- Carries both eyepieces of folding field glasses and, between them, the hinge block of the folding frame.
- Datum: midway between the lens axes, on the face towards the front lenses.
- Eyepiece cells: M20 x 0.5, at 31 mm left and right, screwed in from the opposite face. Each has a 22 mm shoulder; its thread runs from 1.1 to 2.5 mm below that. Axes parallel and 62 mm apart within 0.1 mm.
- Hinge block: brass, 22.8 mm wide, from 1.9 to 7.3 mm above the axes. Its heel reaches 1.7 mm past the datum face, where its open-backed gear pocket must be closed.
- Load: 15 N sideways at a point 58 mm ahead, while a hand holds both lens places.
- Dry pocket use; handled and seen.
- 500 a year.

The cells' thread ends 2.5 mm below the shoulder, so I use 2.5 mm C260 sheet. It is laser-cut, and both holes are bored and tapped in one mill set-up to hold the 62 mm.

The rings are 24 mm outside. That leaves 2 mm around the thread and a flat for the 22 mm shoulder inside the 0.5 mm edge rounding.

The bar matches the block, 5.4 mm high and starting 1.9 mm above the axes. A housing 22.9 mm wide and 1.7 mm deep takes the heel with 0.05 mm a side for silver solder. The 0.8 mm left behind it closes the gear pocket.

The side load is 15 x 58 = 870 N·mm, or 14 N at each ring. Beside the block, 19.5 mm from the ring's centre, that bends the bar to about 50 MPa, which even solder-softened brass should stand. Fillets of 8 mm above and 2 mm below blend bar into rings.

The model, in OpenSCAD:

```openscad
// Eyepiece bridge.

$fn = 96;

LENS_X = 31;
PLATE = 2.5;
SETBACK = 2.7; // from the pivots to the bridge's inner face
BAR_Z = 1.9;
BAR_H = 5.4;
EDGE_R = 0.5;
HOUSING = 1.7; // depth to which the block is let into the bar
SOLDER_GAP = 0.05;
OCULAR_RING = 24;
OCULAR_THREAD = 20; // M20 x 0.5
OCULAR_BLEND = 8;
INNER_BLEND = 2;
BLOCK_W = 17.4;
HEEL_W = BLOCK_W + 2 * SETBACK; // the sides blend into the bar
LENSES = [[LENS_X, 0], [-LENS_X, 0]];
eps = 0.01;

// Cross-section of the plate, with its edges rounded
module section(width) {
    offset(r = EDGE_R) offset(delta = -EDGE_R) square([width, PLATE]);
}

module ring_disc(ring) {
    rotate_extrude()
        intersection() {
            translate([-ring / 2, 0]) section(ring);
            square([ring, PLATE]);
        }
}

module bar() {
    rotate([90, 0, 90])
        linear_extrude(2 * LENS_X, center = true)
            translate([BAR_Z, 0]) section(BAR_H);
}

// Right-hand blend between the bar's edge at height and the ring;
// side is 1 above the bar, -1 below it
module blend(ring, height, radius, side) {
    y = height + side * radius;
    reach = ring / 2 + radius;
    dx = sqrt(reach^2 - y^2);
    x = LENS_X - dx;

    difference() {
        linear_extrude(PLATE)
            polygon([[x, y], [x, BAR_Z + BAR_H / 2], [LENS_X, 0]]);
        translate([x, y, 0])
            rotate_extrude()
                difference() {
                    translate([0, -eps])
                        square([radius + EDGE_R, PLATE + 2 * eps]);
                    translate([radius, 0]) section(4 * EDGE_R);
                }
    }
}

module bridge_blank(ring, radius) {
    bar();
    for (p = LENSES) translate(p) ring_disc(ring);
    for (m = [0, 1])
        mirror([m, 0, 0]) {
            blend(ring, BAR_Z + BAR_H, radius, 1);
            blend(ring, BAR_Z, INNER_BLEND, -1);
        }
}

difference() {
    bridge_blank(OCULAR_RING, OCULAR_BLEND);

    for (p = LENSES)
        translate([p[0], p[1], -eps])
            cylinder(d = OCULAR_THREAD, h = PLATE + 2 * eps);

    // housing for the pivot block
    translate([-HEEL_W / 2 - SOLDER_GAP, -OCULAR_RING / 2, -eps])
        cube([HEEL_W + 2 * SOLDER_GAP, OCULAR_RING, HOUSING + eps]);
}
```
